A row of water valves ends in an unused supply socket. This part closes it.

From the socket's mouth inward:
- 18.2 mm bore to 9.3 mm, with a small chamfer that opens to 18.8 mm at the mouth. It tapers to 17 mm at 11 mm and ends at 17 mm depth.
- Slots 2 mm wide, centred at 8 mm, admit a clip of 1.5 mm wire, whose legs fit round a 14 mm core.
- The seal is a 14 × 1.78 mm O-ring. It must pass the slots unsqueezed.

The water is at up to 8.6 bar and 43 °C, which pushes outward with 195 N. The plug is pulled by hand when the row is drained. One is needed per fixture: 150 a year.

At 150 a year a mould would never pay, so the plug is turned from acetal bar and parted off. Acetal doesn't corrode and needs no finishing.

The O-ring's groove is centred 13.5 mm in, where the socket has narrowed to 17 mm. A 14.4 mm root leaves 1.3 mm for the 1.78 mm cord, a squeeze of 27%, and the 2.4 mm width gives the rubber room to spread.

The clip's groove is 2 mm wide at 8 mm depth, with a 14 mm root that the legs just touch. The 3.3 mm of material between the two grooves takes the push. The clip's two legs bear on about half of its circumference: 195 N over π × 14 × 3.3 / 2 = 73 mm² is 2.7 MPa in shear.

Outside the clip's groove the body is 18 mm across and centres the plug in the mouth. A collar of 20 mm diameter stops it there. A smooth rim, 4 mm high and flat on the socket, would be too little for fingers: the squeezed ring presses on the bore with about 100 N and, at a friction of 0.5 after long rest, holds the plug with 50 N, while a pinch of 50 N on wet acetal pulls with only 2 × 0.3 × 50 = 30 N. So the collar is 14 mm high, with a neck of 14 mm diameter turned into it from 2 to 10 mm above the mouth, and fingers pull behind a 3 mm lip, which takes the other 20 N.

CAD program (CadQuery, mm):

```python
"""End plug."""

import cadquery as cq

ENTRY_BORE = 18.2
SPIGOT_D = 16.8
SPIGOT_L = 16.5
SHOULDER_D = ENTRY_BORE - 0.2
COLLAR_D = 20
COLLAR_T = 2
NECK_D, NECK_L, LIP_T = 14, 8, 4  # fingers reach into the neck and pull behind the lip
RING_ROOT, CLIP_ROOT = 14.4, 14  # the gland is 1.3 deep, as ISO 3601-2 asks for a 1.78 cord
RING_AT = 13.5
RING_GROOVE = 2.4
CLIP_AT = 8
CLIP_GROOVE = 2


def turned(*points):
    """Revolves a half section of (r, z) points about z."""
    return cq.Workplane("XZ").polyline(points).close().revolve(360, (0, 0), (0, 1))


def spigot():
    """The plug-in end, below z = 0 at the socket's mouth: a shoulder that centres it in the mouth, grooves for the clip and the O-ring."""
    r, points = SPIGOT_D / 2, []
    for at, width, land, root in ((CLIP_AT, CLIP_GROOVE, SHOULDER_D / 2, CLIP_ROOT / 2), (RING_AT, RING_GROOVE, r, RING_ROOT / 2)):
        points += [(land, width / 2 - at), (root, width / 2 - at), (root, -width / 2 - at), (r, -width / 2 - at)]
    return turned((0, 0), (SHOULDER_D / 2, 0), *points, (r, 0.5 - SPIGOT_L), (r - 0.5, -SPIGOT_L), (0, -SPIGOT_L))


end = spigot()
r, lip = COLLAR_D / 2, COLLAR_T + NECK_L
collar = turned((0, 0), (r, 0), (r, COLLAR_T), (NECK_D / 2, COLLAR_T), (NECK_D / 2, lip), (r, lip), (r, lip + LIP_T), (0, lip + LIP_T))
plug = end.union(collar)

result = plug
```
